Two jaws, each 10.92 mm wide and 14.42 mm deep along the axis, move outwards in this body to pull an HSK-C50 holder into a spindle nose, and push the body forwards with up to 22 kN. Measured rearwards from the tool face, the jaws lie between 2 and 16.5 mm and must stop 0.7 mm past their clamped position if no holder is in; each has a groove for a stop in its rear face, 1.5 mm deep, whose inner end is 7.2 mm from the axis when clamped; an ejector with a 21.96 mm piston (-9.8 to -2) and a 9.96 mm stem slides 1 mm forwards, inside a holder bore of 26 mm whose floor is at -10 mm. The shaft offers pilots of 23 mm (25.5 to 30.5) and 22 mm (37.5 to 44.5), a 33 mm bayonet groove at 30.5 to 36 mm entered through a 31.6 x 14 mm slot, two M3 locking screws on a 29.6 mm circle (45 degrees clockwise from the jaws' line, seen from the front), and coolant at 50 bar from behind; 300 a year.

A worn clamp should come out without touching the shaft, so the body is a cartridge with bayonet lugs. I turn it from 42CrMo4, mill the openings and harden it to 40 HRC. Only then do I wire cut the window and grind the pilots and the ejector's two bores, as hardening would spoil their 0.02 to 0.08 mm of play.

The two lugs are 11 mm wide, 5 mm thick and 31 mm across. At 22 kN their roots see 22,000/(2 x 11 x 5) = 200 MPa of shear. The push lands about 2 mm out from the neck, so bending adds 11,000 x 2 x 6/(11 x 5²) = 480 MPa, and the two make at most √(480² + 3 x 200²) = 590 MPa; at 40 HRC the steel yields at about 1,100 MPa. 3 mm corner radii ease the stress at the lugs' sides. At the corner between neck and front face, where bending pulls, charts for a stepped bar give a peak of about 3.3 x 480 = 1,600 MPa if the corner is nearly sharp, at 0.1 mm, which is past the yield. A 0.4 mm radius brings it down to about 2.1 x 480 = 1,000 MPa. It lies in an undercut of the neck, 1 mm wide and 0.4 mm deep, so the lugs still bear flat. Each lug has a 3.1 mm notch for its locking screw. Pilots of 22.98 and 21.98 mm on either side of the lugs keep the body central.

The jaws slide in a straight-through window, 11 x 14.5 mm. Two 3 mm pins, half sunk in its rear wall, stop them when no holder is in.

The 25.8 mm front enters the holder and is bored 22 and 10 mm for the ejector. Coolant passes the window through two 2.5 mm holes, and an O-ring on the tail seals it.

The model, in FreeCAD:

```python
"""Clamp body."""

import FreeCAD as App
import Part
from FreeCAD import Vector
from math import hypot

SLIP = 0.04
SEAT = 0.01
SOCKET_DEPTH = 25.5
CLAMP_D = 25.8
CLAMP_FRONT = -9
PISTON_D = 22
PISTON_FLOOR = -2
STEM_D = 10
NECK_D = 23
TAIL_D = 22
TAIL_END = 43
CLAMP_CIRCLE = 16
LUG_D, LUG_ROOT, LUG_W, LUG_R, LUG_FROM, LUG_TO, LUG_ANGLE, NOTCH_CIRCLE, NOTCH_W = 31, 22.6, 11, 3, 30.5, 35.5, 45, 29.6, 3.1
UNDERCUT_W, UNDERCUT_R = 1, 0.4  # as deep as its radius, which so stays clear of the shaft
WINDOW_FROM, WINDOW_TO, WINDOW_W, WINDOW_R = 2, 16.5, 11, 0.4
JAW_IN = 5.2
OVERTRAVEL = 0.7
STOP_D = 3
HEEL = 2
ORIGIN, UP = Vector(0, 0, 0), Vector(0, 0, 1)


def chamfered(rows):
    """The corners (radius, z) of a turned outline."""
    corners, points = [Vector(d / 2, 0, z) for d, z, *_ in rows], []
    for k, (corner, row) in enumerate(zip(corners, rows)):
        sides = corners[k - 1], corners[(k + 1) % len(rows)]
        points += [corner + (side - corner).normalize() * row[2] for side in sides] if row[2:] else [corner]
    return points


def turned(outside, inside):
    """Revolves the half section between two outlines."""
    points = chamfered(outside + inside[::-1])
    section = Part.Face(Part.makePolygon(points + points[:1]))
    return section.revolve(ORIGIN, UP, 360)


def groove(mouth, root, z, width):
    """The ring to cut for a groove: two diameters, its middle and its width."""
    base = Vector(0, 0, z - width / 2)
    return Part.makeCylinder(mouth / 2, width, base).cut(Part.makeCylinder(root / 2, width, base))


CLAMP_NECK, CLAMP_TAIL, CLAMP_SHOULDER = NECK_D - 2 * SEAT, TAIL_D - 2 * SEAT, SOCKET_DEPTH - SLIP
UNDERCUT_D = CLAMP_NECK - 2 * UNDERCUT_R
CLAMP_OUT = [(23.6, CLAMP_FRONT), (CLAMP_D, CLAMP_FRONT + 3), (CLAMP_D, CLAMP_SHOULDER), (CLAMP_NECK, CLAMP_SHOULDER),
             (CLAMP_NECK, LUG_FROM - UNDERCUT_W), (UNDERCUT_D, LUG_FROM - UNDERCUT_W), (UNDERCUT_D, LUG_FROM),
             (LUG_D, LUG_FROM, 0.2), (LUG_D, LUG_TO, 0.5), (CLAMP_TAIL, LUG_TO), (CLAMP_TAIL, TAIL_END, 0.5)]
CLAMP_IN = [(PISTON_D, CLAMP_FRONT, 0.4), (PISTON_D, PISTON_FLOOR), (STEM_D, PISTON_FLOOR, 0.3), (STEM_D, WINDOW_FROM + 2), (0, WINDOW_FROM + 2), (0, TAIL_END)]
CLAMP_SEAL = groove(TAIL_D, TAIL_D - 1.6, TAIL_END - 2.5, 1.4)
COOLANT_HOLES = [Part.makeCylinder(2.5 / 2, TAIL_END - PISTON_FLOOR, Vector(0, y, PISTON_FLOOR)) for y in (CLAMP_CIRCLE / 2, -CLAMP_CIRCLE / 2)]
STOP_AT = JAW_IN + HEEL + OVERTRAVEL + STOP_D / 2  # each stop pin lies half sunk across the window's roof
STOP_HOLES = [Part.makeCylinder((STOP_D + 0.05) / 2, CLAMP_D, Vector(x, -CLAMP_D / 2, WINDOW_TO), Vector(0, 1, 0)) for x in (STOP_AT, -STOP_AT)]

body = turned(CLAMP_OUT, CLAMP_IN)

# eases the corner where bending pulls at the lugs
roots = [e for e in body.Edges
         if abs(e.BoundBox.XMax - UNDERCUT_D / 2) < 0.01 and abs(e.BoundBox.ZMin - LUG_FROM) < 0.01]
body = body.makeFillet(UNDERCUT_R, roots).cut(CLAMP_SEAL)

# leave two notched lugs
bottom = LUG_FROM - 0.5
height = LUG_TO - bottom
gaps = Part.makeCylinder(LUG_D, height, Vector(0, 0, bottom))
gaps = gaps.cut(Part.makeCylinder(LUG_ROOT / 2, height, Vector(0, 0, bottom)))
gaps = gaps.cut(Part.makeBox(3 * LUG_D, LUG_W, height, Vector(-1.5 * LUG_D, -LUG_W / 2, bottom)))
corners = [e for e in gaps.Edges
           if e.BoundBox.ZLength > height / 2 and hypot(e.CenterOfMass.x, e.CenterOfMass.y) < LUG_ROOT / 2 + 1]
gaps = gaps.makeFillet(LUG_R, corners)
body = body.cut(gaps.rotated(ORIGIN, UP, LUG_ANGLE))

near, far, half = NOTCH_CIRCLE / 2, NOTCH_CIRCLE / 2 + 2 * NOTCH_W, NOTCH_W / 2
sides = Part.makePolygon([Vector(near, -half, bottom), Vector(far, -half, bottom), Vector(far, half, bottom), Vector(near, half, bottom)])
end = Part.Arc(Vector(near, half, bottom), Vector(near - half, 0, bottom), Vector(near, -half, bottom)).toShape()
notch = Part.Face(Part.Wire(sides.Edges + [end])).extrude(Vector(0, 0, height))
for angle in (LUG_ANGLE, LUG_ANGLE + 180):
    body = body.cut(notch.rotated(ORIGIN, UP, angle))

# guides the jaws
window = Part.makeBox(2 * CLAMP_D, WINDOW_W, WINDOW_TO - WINDOW_FROM, Vector(-CLAMP_D, -WINDOW_W / 2, WINDOW_FROM))
window = window.makeFillet(WINDOW_R, [e for e in window.Edges if e.BoundBox.XLength > CLAMP_D])
body = body.cut(window)

for hole in COOLANT_HOLES + STOP_HOLES:
    body = body.cut(hole)

result = body.removeSplitter()
Part.show(result)
```
